- Fairs a steering servo on the side of a swimming robot's tail. One each side, ten a year.
- Datum: servo output axis at the top of the case; x aft, y across, z outboard, in mm.
- The tail's flat cheek lies at z -2. A step bounds it ahead at x -20.
- The tail's profile here is 45 high at x -20 and falls to 14.5 at x 24.
- The servo case stands up to z 0, from x -6 to 17, 12 wide. Its screw heads, 4.2 across, reach z -0.7 at x -8.5 and 19.5.
- A 7 mm hub turns on the output from z 1 up; a flap sweeps above z 3.
- The tail has M2 inserts at x -14, y ±12.
- Water passes at up to 1.4 m/s. The servo is held by its own screws.

There is only 5 mm between cheek and flap, and the servo fills the first 2. I make the cover 4 mm thick, so the flap clears it by 1 mm. A pocket 2.3 mm deep takes the case with 0.3 mm to spare and both screw heads with 0.2 mm, and leaves a 1.7 mm skin over them.

The outline follows the tail's profile, so no edge stands in the flow. At the narrow aft end that leaves little more than 1 mm beside the pocket, enough for a piece that carries no servo load. An 8.5 mm hole clears the turning hub.

Two M2 screws with sunk heads hold it at the front, where there is width for them. Everything is symmetrical about the x axis, so one shape serves port and starboard. It is printed in PA12 powder, face up.

The part in build123d (millimetres):

```python
"""Servo cover. Follows the tail's profile; lies in the side servo's coordinates."""

import math
from bisect import bisect
from build123d import *

LENGTH = 420
SKIN = [(0, 0, 0), (1, 5, 4), (4, 10, 8), (12, 16.5, 13), (30, 24.5, 19), (70, 37, 27), (120, 51.5, 32.5),
        (180, 70, 37), (205, 80, 38), (235, 86.5, 39), (265, 87, 39), (290, 87, 37.7), (305, 87, 35),
        (322, 87, 29), (335, 87, 21.5), (347, 87, 15.3), (363, 87, 10), (395, 87, 4.7), (LENGTH, 87, 1.6)]
FIT = 0.3                 # a side, between a printed face and what it holds
M2_CLEAR = 2.4
M2_HEAD_ROOM = 4.4
STEP_X = 322
CHEEK_Y = 52
CHEEK_END = 366
SERVO_W = 12
EAR_X = (-10.5, 21.5)
HORN_D = 7
PLANE_X, PLANE_Y = 342, 54                  # side servos
COVER_T, COVER_SCREWS = 4, [(-14, -12), (-14, 12)]
UNDER = (Align.CENTER, Align.CENTER, Align.MAX)
UP = (0, 0, 1)


def skin(x):
    """Half width and half height at x, on curves through SKIN that never overshoot it."""
    k = min(max(bisect([row[0] for row in SKIN], x) - 1, 0), len(SKIN) - 2)
    step = SKIN[k + 1][0] - SKIN[k][0]
    t, sizes = (x - SKIN[k][0]) / step, []
    for i in (1, 2):
        rates = [(b[i] - a[i]) / (b[0] - a[0]) for a, b in zip(SKIN, SKIN[1:])]
        slopes = [rates[0], *(2 * p * q / (p + q) if p * q > 0 else 0 for p, q in zip(rates, rates[1:])), rates[-1]]
        sizes.append((1 + 2 * t) * (1 - t) ** 2 * SKIN[k][i] + t * (1 - t) ** 2 * step * slopes[k]
                     + t * t * (3 - 2 * t) * SKIN[k + 1][i] + t * t * (t - 1) * step * slopes[k + 1])
    return sizes


def skin_z(x, y, grow=0):
    wide, high = skin(x)
    return (high + grow) * math.sqrt(1 - (y / (wide + grow)) ** 2)


def spread(start, end, count):
    return [start + (end - start) * k / (count - 1) for k in range(count)]


def block(xs, ys, zs, mode=Mode.ADD):
    with Locations((min(xs), min(ys), min(zs))):
        Box(*(max(v) - min(v) for v in (xs, ys, zs)), align=Align.MIN, mode=mode)


def holes(places, d, depth, lead_in=0):
    """Flat-bottomed holes that go into the face at each place."""
    with Locations(*places):
        Cylinder(d / 2, depth, align=UNDER, mode=Mode.SUBTRACT)
        if lead_in:
            Cone(d / 2, d / 2 + lead_in, lead_in, align=UNDER, mode=Mode.SUBTRACT)


edge = [(x - PLANE_X, skin_z(x, PLANE_Y + 1)) for x in spread(STEP_X + FIT, CHEEK_END, 7)]
with BuildPart() as cover:
    with BuildSketch(Plane.XY.offset(CHEEK_Y - PLANE_Y)) as outline:
        with BuildLine():
            mirror(Spline(edge), Plane.XZ)
            for x, y in (edge[0], edge[-1]):
                Line((x, y), (x, -y))
        make_face()
        fillet(outline.vertices(), 1.2)
    extrude(amount=COVER_T, dir=UP)
    block((EAR_X[0] - FIT, EAR_X[1] + FIT), (-SERVO_W / 2 - FIT, SERVO_W / 2 + FIT), (-COVER_T, FIT), Mode.SUBTRACT)
    face = CHEEK_Y + COVER_T - PLANE_Y
    holes([(0, 0, face)], HORN_D + 1.5, COVER_T)
    holes([(x, y, face) for x, y in COVER_SCREWS], M2_CLEAR, COVER_T)
    holes([(x, y, face) for x, y in COVER_SCREWS], M2_HEAD_ROOM, COVER_T / 2)

result = cover.part
```
